- Base of a six-axis robot arm, between its stand and its first joint.
- Datum: centre of the underside; 0° is the joint's dowel.
- Stand: four M8 threads on a 148 mm circle at 45° and every 90° on, 12 mm deep; a 6 mm pin on that circle at −67.5°.
- Joint: a 105.9 mm spigot, 14 mm long, enters from above. The seam lies 59.5 mm up. Eight radial M5 screws sit 7 mm below it, from 22.5° on, every 45°. A 6 mm dowel sits 9.5 mm below it.
- A 1.5 mm rubber band covers these screws, flush with a 121 mm neighbour.
- Power socket at −90°, 32 mm up: M16 × 1.5, 10 mm of thread under a 22 mm collar. Its cable rises inside.
- Torque up to 200 N m in any direction.
- Outdoors; 20 a year.

Everything but the holes and one spot face is round, so the foot is turned from 6061-T6 bar, then drilled and powder coated. The spigot's bore, the underside, the threads and the reamed holes are masked: a coat of 0.06 mm or more a side would use up the spigot's 0.1 mm of play.

The band fixes the neck at 121 − 3 = 118 mm. Inside, the socket is bored to 106 mm for the spigot, and below it the room for the cable narrows to 96 mm. That leaves 11 mm of wall, or 9.7 mm under the power socket's spot face, for the socket's 10 mm thread. Strength asks far less: 200 N m makes about 4 MPa where the socket thins the wall to 6 mm.

The power socket seats on a spot face 23 mm across and 1.3 mm deep, with sealant under its collar. Without this flat, the round neck would fall away under the 22 mm collar by 59 − √(59² − 11²) = 1.0 mm at the sides, and rain would get in. The spot face ends 0.5 mm above the flange's fillet, which a 24 mm one would touch. The socket's end stands 0.3 mm into the cable's room, which does no harm.

The flange is 170 mm across and 18 mm thick, so M8 × 30 countersunk screws use all 12 mm of the stand's thread. Tipped over one screw, the arm pulls the opposite one with 200 / 0.148 = 1,350 N.

The dowel's hole is reamed to 5.97 mm, for a press fit in the socket's wall alone.

CAD program (CadQuery, mm):

```python
"""Foot."""

import math
import cadquery as cq

CLEAR = {3: 3.4, 4: 4.5, 5: 5.5, 6: 6.6, 8: 9, 10: 11, 12: 13.5}
SUNK_HEAD = 2.24  # ISO 10642, times the thread
SINK = 0.3  # of countersunk heads under a round face
SHOULDER_HEIGHT = 122
RUNNING_GAP = 1.5
BAND = 1.5

# the large joint
FRONT, BRANCH = -61, 121
SOCKET, SOCKET_DEPTH = 106, 14
RING_SCREW, RING_SCREWS = 5, 8
SEAM_PIN = (6, 10)
OUTPUT = FRONT - RUNNING_GAP
NECK = BRANCH - 2 * BAND
KEY_AT = SOCKET_DEPTH - SEAM_PIN[0] / 2 - 1.5

FOOT_D, FOOT_FLANGE, FOOT_CIRCLE, FOOT_ROOM = 170, 18, 148, 96
FOOT_HEIGHT = SHOULDER_HEIGHT + OUTPUT
FOOT_PLUG_HEIGHT, FOOT_PLUG_D = 32, 16
FOOT_PLUG_SEAT = (23, 1.3)  # the spot face under the power socket's collar: its diameter and depth
OVER = 0.5  # of the cutters, outside the face they enter


def polar(r, angle):
    return (r * math.cos(math.radians(angle)), r * math.sin(math.radians(angle)))


def spaced(count):
    """Even angles, half a step off the X axis."""
    return [(k + 0.5) * 360 / count for k in range(count)]


FOOT_SCREWS = [polar(FOOT_CIRCLE / 2, a) for a in spaced(4)]
FOOT_PIN = polar(FOOT_CIRCLE / 2, -67.5)

# the turned body, with the mouth of its socket at the top
foot = (
    cq.Workplane("XZ")
    .moveTo(FOOT_ROOM / 2 + 0.5, 0)
    .lineTo(FOOT_D / 2 - 0.5, 0)
    .lineTo(FOOT_D / 2, 0.5)
    .lineTo(FOOT_D / 2, FOOT_FLANGE - 4)
    .tangentArcPoint((-4, 4))
    .lineTo(NECK / 2 + 2, FOOT_FLANGE)
    .tangentArcPoint((-2, 2))
    .lineTo(NECK / 2, FOOT_HEIGHT - 0.3)
    .lineTo(NECK / 2 - 0.3, FOOT_HEIGHT)
    .lineTo(SOCKET / 2 + 0.5, FOOT_HEIGHT)
    .lineTo(SOCKET / 2, FOOT_HEIGHT - 0.5)
    .lineTo(SOCKET / 2, FOOT_HEIGHT - SOCKET_DEPTH)
    .lineTo(FOOT_ROOM / 2, FOOT_HEIGHT - SOCKET_DEPTH)
    .lineTo(FOOT_ROOM / 2, 0.5)
    .close()
    .revolve(360, (0, 0), (0, 1))
)

# screws and dowel through the flange
flange_top = cq.Workplane("XY", origin=(0, 0, FOOT_FLANGE + OVER))
foot = (
    foot.copyWorkplane(flange_top)
    .pushPoints(FOOT_SCREWS)
    .cskHole(CLEAR[8], SUNK_HEAD * 8 + 2 * OVER, 90)
    .copyWorkplane(flange_top)
    .pushPoints([FOOT_PIN])
    .hole(6)
)

# the power socket's thread and spot face
plug_side = cq.Workplane("XZ", origin=(0, -NECK / 2 - OVER, FOOT_PLUG_HEIGHT))
foot = foot.cut(plug_side.circle(FOOT_PLUG_D / 2).extrude(-(15 + OVER)))
foot = foot.cut(plug_side.circle(FOOT_PLUG_SEAT[0] / 2).extrude(-(FOOT_PLUG_SEAT[1] + OVER)))

# the ring of radial screws behind the socket's mouth
wall = (NECK - SOCKET) / 2
screw_r = CLEAR[RING_SCREW] / 2
head_r = SUNK_HEAD * RING_SCREW / 2 + SINK
screw = (
    cq.Workplane("XZ", origin=(0, 0, FOOT_HEIGHT - SOCKET_DEPTH / 2))
    .polyline([
        (NECK / 2 + OVER, 0),
        (NECK / 2 + OVER, head_r + OVER),
        (NECK / 2 - (head_r - screw_r), screw_r),
        (NECK / 2 - wall - 1, screw_r),
        (NECK / 2 - wall - 1, 0),
    ])
    .close()
    .revolve(360, (0, 0), (1, 0))
)
for angle in spaced(RING_SCREWS):
    foot = foot.cut(screw.rotate((0, 0, 0), (0, 0, 1), angle))

# the one dowel that clocks the seam: pressed into the socket's wall alone, between two screws and under the band
seam_pin = (
    cq.Workplane("YZ", origin=(NECK / 2 + OVER, 0, FOOT_HEIGHT - KEY_AT))
    .circle((SEAM_PIN[0] - 0.03) / 2)
    .extrude(-(wall + 2 + OVER))
)
result = foot.cut(seam_pin)
```
